When a pool cleaner climbs a wall, a float hinged near its foot should swing up and turn it back down. Design the float's main body; a separate lid closes its back.

Datum: the hinge axis, x toward the float's back, z up, y sideways. The upper part must hold about 200 cm³ of foam, put in from the rear, well above the hinge. Two tubes, 42 wide, rise toward +x at 40° between the float's sides, and it lies back over them. Measured square to the tubes, the upper one's axis passes 50 above the hinge and the lower one's 4 below it. The bracket between its sides is up to 93 wide, bosses and lugs aside. Its two lugs, behind the hinge, reach y = ±57.5; the flat upper face of each runs from x = 22, z = 1.5 to x = 27, z = 5, with rounded ends, and the float's sides lie on them at 40°.

The bracket's bosses have 13 radius and end at y = ±49.8. Each has two opposite notches, 3.8 deep, that stop an 8 wide dog at −4° and 40°; one is open outward, the other ends at radius 11.1. The hinge pins are 12 in diameter. Their barbs, 13.6 across, catch at y = ±52.9, and their flat tips, 6 wide, end at ±55.5.

Expect a 30 N knock at the top. Sun and chlorine. 60,000 a year.

The lift must sit high and the tubes must pass through, which leads to a horseshoe: two legs and a hollow crown. It is 118 mm wide and reaches about 345 mm above the hinge. The opening under the crown is 86 mm wide, and the legs stand about 106 mm apart lower down, clear of the bracket and its bosses; at 40° their backs lie on its lugs.

The 30 N knock makes 10 N m at the hinge. Each hub therefore has two opposite dogs, 8 mm wide, that work in the boss's notches and keep the load off the pin. The upper dog is tied into the leg. An estimate of 40 MPa at a dog's root leaves little margin and needs a test.

ASA stands the sun and can be cemented to the lid. Crown walls are 2.5 mm and leg walls 3.8 mm, because the legs carry the bending. Each leg is a side wall with a low lip along its front, about 1.4 mm deep over most of its height, and two cross ribs. It is open to the rear, so crown and legs draw the same way. One slide from below forms the slots that take the pins' barbs and flat tips.

The model, in build123d:

```python
"""Dive float."""

import functools
from math import atan, cos, radians, sin, tan
from build123d import *

WALL = 2.5
DRAFT = 1
FAR = 400
BORE_DRAFT = 0.6
BOSS_R = 13
BOSS_Y = 49.8
JOURNAL_D = 12
FINGER_BARB = 0.7
HUB_LEDGE_Y, HUB_FLOOR_Y, PIN_TIP_W = 52.8, 55.8, 6
DOG_W, DOG_Y, DOG_R = 8, 46.3, 10.9
FLOAT_Y, FLOAT_SHOULDER, FLOAT_CROWN, FLOAT_DRAFT, HUB_R, LEG_Y = 59, 190, 157, 1, 11, 52.8
HUB_Y = BOSS_Y + 0.3
BROW_Y, BROW_H, BROW_LIP, FLOAT_EDGE_R = 70, 90, 3.5, 1.5
FLOAT_FRONT = [(-10, 3), (-1, 36), (6, 90), (8.5, 145), (2, 195), (-13, 231), (-36, 260), (-66, 286)]
FLOAT_BACK = [(10, -3), (27, 55), (39, 115), (41, 168), (26, 232), (-3, 296), (-26, 337), (-38, 356)]
FLOAT_DOME = [(-19, -60), (-19, -60), (-19, -60), (-19, -60), (-19, -58), (-21, -52), (-33, -51), (-42, -50), (-43, -45)]  # crease and nose, from hub to tip
FLOAT_EYE_Y = 43
FLOAT_EYE_H = 65.5
FLOAT_EYE_RISE = 20
CHAMBER_FLOOR = 132
FLOAT_RIBS = (66, 116)
LEG_WALL = 3.8


def through(rows, t):
    """The row at t, from 0 to 1, on the natural cubic spline through evenly stepped rows."""
    n = len(rows) - 1
    k = min(max(int(t * n), 0), n - 1)
    s, row = t * n - k, []
    for v in zip(*rows):
        bend, pivot = [0.0] * (n + 1), [0.0] * (n + 1)
        for i in range(1, n):
            pivot[i] = 1 / (4 - pivot[i - 1])
            bend[i] = (v[i - 1] - 2 * v[i] + v[i + 1] - bend[i - 1]) * pivot[i]
        for i in range(n - 2, 0, -1):
            bend[i] -= pivot[i] * bend[i + 1]
        row.append((1 - s) * v[k] + s * v[k + 1] + ((1 - s) ** 3 - (1 - s)) * bend[k] + (s**3 - s) * bend[k + 1])
    return row


def steps(count, start=0.0, end=1.0):
    return [start + (end - start) * i / (count - 1) for i in range(count)]


def curve(points):
    return Edge.make_spline([Vector(p) for p in points], parameters=list(range(len(points))))


def slope(angle):
    return tan(radians(angle))


def side_prism(face, half=FAR / 2):
    """A face drawn in (x, z), run through along y."""
    return Solid.extrude(Plane.XZ.offset(-half) * face, (0, -2 * half, 0))


def outline(*parts):
    """A face bounded by points joined with lines; a list among them is a smooth run."""
    edges, runs = [], [p if isinstance(p, list) else [p] for p in parts]
    for run, following in zip(runs, runs[1:] + runs[:1]):
        if len(run) > 1:
            edges.append(Edge.make_spline([Vector(p) for p in run]))
        if (Vector(run[-1]) - Vector(following[0])).length > 1e-6:
            edges.append(Edge.make_line(run[-1], following[0]))
    face = Face(Wire(edges))
    return face if face.normal_at().Z > 0 else -face


def beside(points, distance, count=12):
    """The smooth run through points, moved to its left by distance."""
    edge = Edge.make_spline([Vector(p) for p in points])
    moved = [edge @ t + Vector(0, 0, 1).cross(edge % t) * distance for t in steps(count)]
    return [(p.X, p.Y) for p in moved]


def u_section(r, depth, flare=3):
    """A round top about the origin, with sides that flare down to depth."""
    a = radians(flare)
    x, y, foot = r * cos(a), r * sin(a), r / cos(a) + depth * tan(a)
    return Face(Wire([Edge.make_three_point_arc((x, y), (0, r), (-x, y)), *Wire.make_polygon([(-x, y), (-foot, -depth), (foot, -depth), (x, y)], close=False).edges()]))


def box(x0, x1, y0, y1, z0, z1):
    return Solid.make_box(abs(x1 - x0), abs(y1 - y0), abs(z1 - z0), Plane((min(x0, x1), min(y0, y1), min(z0, z1))))


def both_sides(shape, plane=Plane.XZ):
    return [shape, shape.mirror(plane)]


@functools.cache
def float_body(inset, swell=0.0):
    """Side band and domed crown, lofted from the hub to the tip."""
    wires, back = [], 50
    for t in steps(34):
        a = -1.3 + 2.75 * t
        crease, nose = through(FLOAT_DOME, t)
        z, y = (FLOAT_SHOULDER + (FLOAT_CROWN - inset) * (sin(a) if a > 0 else a), (FLOAT_Y - inset) * cos(max(a, 0)))
        crease, bulge, front_y = crease + 0.4 * inset, max(crease - nose - 0.7 * inset + swell, 1), y - (back - crease) * slope(FLOAT_DRAFT)
        turn = 1.8 * atan(bulge / front_y)
        front = [(crease - bulge * (cos(turn * s) - cos(turn)) / (1 - cos(turn)), front_y * sin(turn * s) / sin(turn), z) for s in steps(9, 1, -1)]
        lean = lambda x, y, z: (x, y, z + (x + 35) * slope(FLOAT_DRAFT) * sin(max(a, 0)))
        front = [lean(*p) for p in front]
        corners = [front[-1], lean(back, -y, z), lean(back, y, z), front[0]]
        wires.append(Wire([curve(front), *(Edge.make_line(p, q) for p, q in zip(corners, corners[1:]))]))
    return Solid.make_loft(wires)


def behind(run, inset, end=70):
    """What lies behind a run of (x, z) that has been moved back by inset."""
    moved = beside(run, -inset, 16)
    return side_prism(outline(moved, (moved[-1][0], 400), (end, 400), (end, -40), (moved[0][0], -40)))


def float_eye(inset):
    """The opening through which the tubes pass; it rises and widens toward the back."""
    wires = []
    for x in (-70, 60):
        y, h = FLOAT_EYE_Y + inset + x * slope(FLOAT_DRAFT), FLOAT_EYE_H + 1.15 * inset + (x + 25) * FLOAT_EYE_RISE / 50
        arch = curve([(x, y * cos(a), FLOAT_SHOULDER + h * sin(a)) for a in steps(13, 0, radians(180))])
        corners = [arch @ 1, (x, -y, -40), (x, y, -40), arch @ 0]
        wires.append(Wire([arch, *(Edge.make_line(p, q) for p, q in zip(corners, corners[1:]))]))
    return Solid.make_loft(wires, ruled=True)


def hub_pockets(inset):
    """Seats for the pivots' journals, open toward the back."""
    lean = 20 * slope(BORE_DRAFT)
    layer = Solid.extrude(Pos(0, 0, -20) * outline((-8, HUB_Y - 0.3), (18, HUB_Y - 0.3), (18, HUB_LEDGE_Y + 0.17 + lean + inset), (-8, HUB_LEDGE_Y + 0.1 + inset)), (0, 0, 40))
    return both_sides((side_prism(Rot(0, 0, 90) * u_section(JOURNAL_D / 2 + 0.1 + inset, 20, DRAFT)) & layer).solid())


def hub_slots():
    """Open downward: they take the pivots' barbs and flat tips, which bear on the leg's own wall."""
    y, top = (HUB_LEDGE_Y + HUB_FLOOR_Y) / 2, JOURNAL_D / 2 + FINGER_BARB + 0.6
    end = Pos(0, y, top) * Face.make_rect(PIN_TIP_W + 0.1, HUB_FLOOR_Y - HUB_LEDGE_Y - 0.15)
    return both_sides(Solid.extrude_taper(-end, (0, 0, -top - HUB_R - 2), -BORE_DRAFT))


hub_bottom = [(HUB_R * cos(radians(a)), HUB_R * sin(radians(a))) for a in (165, 210, 255, 300, 345)]
side = outline([hub_bottom[0], *FLOAT_FRONT[1:]], (FLOAT_FRONT[-1][0], FLOAT_BACK[-1][1]), [*FLOAT_BACK[:0:-1], hub_bottom[-1]], hub_bottom[::-1])
room = float_body(WALL) & behind(FLOAT_FRONT, WALL) & side_prism(outline((-90, BOSS_R + 1.8), (90, BOSS_R - 1.2), (90, FAR), (-90, FAR)))
y = FLOAT_Y - LEG_WALL - 50 * slope(FLOAT_DRAFT) - 0.2
leg = outline((FLOAT_Y - 1, 0), (FLOAT_Y - 1, CHAMBER_FLOOR - 1), (y, CHAMBER_FLOOR - 11), (y, 0))
room -= both_sides(Solid.extrude(Plane.YZ.offset(-12) * leg, Vector(1, slope(FLOAT_DRAFT), 0) * 60))  # the legs are thicker than the crown
for z in FLOAT_RIBS:
    room -= side_prism(outline((-30, z - 1.3), (60, z - 0.5), (60, z + 0.5), (-30, z + 1.3)))
between_legs = outline((-LEG_Y, -30), (LEG_Y, -30), (LEG_Y, CHAMBER_FLOOR - 28), (FLOAT_EYE_Y - 2, CHAMBER_FLOOR - 2), (2 - FLOAT_EYE_Y, CHAMBER_FLOOR - 2), (-LEG_Y, CHAMBER_FLOOR - 28))
brow = Solid.make_loft([Plane.YZ.offset(x) * Pos(0, FLOAT_SHOULDER) * Rot(0, 0, -90) * Wire.make_ellipse(BROW_H + d, BROW_Y + d) for x, d in ((-70, 0), (-15, 2))], ruled=True)
with BuildPart() as hub:
    with BuildSketch():
        Polygon((0, HUB_Y - 0.2), (HUB_R - 0.4, HUB_Y + 0.15), (HUB_R - 0.4, FLOAT_Y - WALL), (0, FLOAT_Y - WALL), align=None)
    revolve(axis=Axis.Y)
    with BuildSketch(Plane.YZ):  # the dogs; the upper one is tied to the leg
        seat = JOURNAL_D / 2 + 0.12
        Polygon((DOG_Y, seat), (FLOAT_Y - WALL, seat), (FLOAT_Y - WALL, BOSS_R), (DOG_Y, BOSS_R), align=None)
        Polygon((DOG_Y, -DOG_R), (HUB_LEDGE_Y - 0.5, -DOG_R), (HUB_LEDGE_Y - 0.5, -seat), (DOG_Y, -seat), align=None)
    extrude(amount=DOG_W / 2, both=True, taper=DRAFT)
    add(box(-HUB_R, HUB_R, 0, FLOAT_Y, -2 * HUB_R, 0) - side_prism(Face(Wire.make_circle(DOG_R - 0.1))), mode=Mode.SUBTRACT)
with BuildPart() as dive_float:
    add(float_body(0))
    add(brow & float_body(1, BROW_LIP + 1))
    add(side_prism(side), mode=Mode.INTERSECT)
    front = dive_float.faces().filter_by(GeomType.EXTRUSION).sort_by_distance((FLOAT_FRONT[2][0], 0, FLOAT_FRONT[2][1]))[0]
    fillet(front.edges().filter_by(GeomType.BSPLINE), FLOAT_EDGE_R)
    add(room, mode=Mode.SUBTRACT)
    add(float_eye(0), mode=Mode.SUBTRACT)
    extrude(Plane.YZ.offset(-12) * between_legs, amount=60, taper=-BORE_DRAFT, mode=Mode.SUBTRACT)
    add(both_sides(hub.part))
    add(hub_pockets(0) + hub_slots(), mode=Mode.SUBTRACT)

result = dive_float.part
```
